A mower's main switch is a two-pole breaker made to clip onto 35 mm rail. It has to sit sunk in a sloping 2 mm panel, so that only its front and handle stand out.

Datum: the panel's underside, at the middle of the breaker's opening.
- The breaker is 54 mm wide. Its clip face must lie 36 mm below the datum.
- Its catches grip the rail's two long edges, 35 mm apart, and suit 1.5 mm metal.
- The panel has two 6.6 mm holes, 45 mm either side of the middle across the breaker's width.
- Bolts go in from outside. Nobody can hold a nut behind.
- The handle may be pushed with 100 N.
- Inside a vented box, damp air. 500 a year.

A length of standard rail would need two brackets to reach 36 mm down. One strip of 1.5 mm S235, 35 mm wide and folded four times, is rail and brackets in one. Its long edges are the ones that the breaker grips.

The strip forms a hat: two feet against the panel, two legs, and a floor 36 mm down. It is 58 mm wide inside, so the breaker has 2 mm on each side. A push of 100 N in the middle of the floor pulls the feet away from the panel, so the strip hangs from its two bolts, 90 mm apart. That gives at most 100 × 90 / 4 = 2,250 N mm, or 171 MPa, and S235 yields at 235 MPa.

Each foot has an 8.7 mm hole for a pressed-in M6 nut, since the bolts come from outside. I zinc plate the part rather than paint it, so the edges keep their thickness for the clips.

The model, in CadQuery:

```python
"""Breaker rail."""

import cadquery as cq

CLINCH_HOLE = 8.7
PANEL_T = 2
BREAKER_W = 54
BREAKER_SUNK = 38
BREAKER_BOLT = 45
BREAKER_RAIL_T = 1.5

half, low = BREAKER_W / 2 + 2, PANEL_T - BREAKER_SUNK
end, t = BREAKER_BOLT + 12, BREAKER_RAIL_T

line = [(end, 0), (half, 0), (half, low), (-half, low), (-half, 0), (-end, 0)]
backs = [
    (end, -t),
    (half + t, -t),
    (half + t, low - t),
    (-half - t, low - t),
    (-half - t, -t),
    (-end, -t),
]

rail = (
    cq.Workplane("YZ")
    .polyline(line + backs[::-1])
    .close()
    .extrude(35 / 2, both=True)
)

# The inside of each fold, then the outside
rail = rail.edges("|X and (not (<Z or >Z or <Y or >Y))").fillet(t)
rail = rail.edges("|X and (<Z or >Z) and (not (<Y or >Y))").fillet(2 * t)

rail = (
    rail.copyWorkplane(cq.Workplane("XY"))
    .pushPoints([(0, -BREAKER_BOLT), (0, BREAKER_BOLT)])
    .hole(CLINCH_HOLE)
)

result = rail
```
